The holding brake in a servo motor works only with the right air gap between magnet body and armature. This part sets it.

Positions along the shaft, from the motor's mounting face:
- seat for the brake: 37.5 mm; 112 mm across with a 68 mm bore
- armature face: 60.3 mm
- brake body: 22 mm long, with a 112 mm flange and a 67.8 mm spigot that enters the seat's bore
- wanted gap: 0.3 mm
- summed tolerances of these parts: ±0.3 mm

Four M5 screws on a 98 mm circle clamp the stack; 14 Nm passes through it. The place is dry and reaches about 100 °C. One per motor, 2,000 motors a year.

The space to fill is 60.3 - 37.5 - 22 - 0.3 = 0.5 mm. With ±0.3 mm of tolerance the fitter needs a choice from 0.2 to 0.8 mm, picked after gauging the gap. A flat sheet part suits this, since one outline serves every thickness.

It is laser-cut from stainless 304 sheet. The sheet gives the thickness directly, and no coating is needed that would change it.

The shim is a full ring and not four washers, so the brake's flange is supported all round and stays flat when the screws are tightened. It is 112 mm across, like the flange. The 68.4 mm bore clears the brake's spigot by 0.3 mm all round, so the seat below does the centring. Four 5.5 mm holes let the screws through.

CAD program (OpenSCAD, mm):

```openscad
// Brake shim. z = 0 is its face on the seat, 37.5 mm from the motor's mounting face; z points toward the armature.

$fn = 180;

CLEARANCE_5 = 5.5;
CLAMP_PCD = 98;
CLAMP_D = 112;
CLAMP_BORE = 68;
SHIM_T = 0.5;  // picked from 0.2 to 0.8 to set the brake's gap, which a feeler gauge checks before the rotor goes in

module shim() {
    linear_extrude(SHIM_T)
        difference() {
            circle(d = CLAMP_D);
            circle(CLAMP_BORE / 2 + 0.2);
            for (a = [0 : 90 : 270])
                rotate(a)
                    translate([CLAMP_PCD / 2, 0])
                        circle(d = CLEARANCE_5);
        }
}

shim();
```
